A vacuum bellows between a furnace tube and its pump wants to collapse with 2.3 kN. A bronze strut on its axis holds the ends apart, and I need the member that supports the strut at either end.

Measure from the end flange's face, inward. Only the stainless steel cuff's 150 mm bore, from 8 to 26 mm in, can hold your part; the flange before it and the bellows behind it are no narrower. A centring ring fills the first 2 mm. The strut ends in a 12.7 mm ball whose centre lies 31 mm in. It presses toward the flange and must swivel by up to 2°. A loose M6 screw runs along the axis through the strut's 6.6 mm bore and your part, with a 12 mm washer on the flange side. It pulls up to 450 N under gas pressure.

Gas must flow past with little hindrance. High vacuum, no trapped dirt. Eighty a year.

A single bar across the bore blocks less gas than a spoked plate. I set a 15 × 25 mm flat bar on edge: it covers about 13% of the bore and puts its depth along the load.

It is 149 mm long. Its corners then span 149.8 mm, which just enters the 150 mm cuff for welding. It starts 3 mm in, clear of the centring ring.

A ball mill sinks a 12.7 mm spherical seat 3.35 mm deep. Round the 7.5 mm screw hole this leaves 54 mm² of projected area, so the ball presses with 42 MPa. When the strut leans by 2°, its axis is 28 × tan 2° = 0.98 mm off at the hole's flange end. The screw has 0.75 mm of room in the hole and 0.3 mm in the strut, so it still passes.

As a simply supported beam the bar sees 2,300 × 149 / 4 = 86 N m. Counting only the metal beside the hole, where the seat is still 2.1 mm deep, that is about 130 MPa, below the yield of 304.

The bar is sawn, drilled and passivated, and welds to the cuff as like metal.

CAD program (OpenSCAD, mm):

```openscad
// Stay bridge: the bar that supports the strut.
// z = 0 is its flange-side face, 3 mm in from the flange's face; z runs inward, to the ball's seat.

$fn = 96;

ball = 12.7;
proud = 3;  // each ball's centre stands proud of its bridge
hole = 7.5;
w = 15;
h = 25;
length = 149;

eps = 0.01;

module bridge() {
    difference() {
        translate([-length / 2, -w / 2, 0])
            cube([length, w, h]);
        translate([0, 0, -eps])
            cylinder(d = hole, h = h + 2 * eps);
        translate([0, 0, h + proud])
            sphere(d = ball);
    }
}

bridge();
```
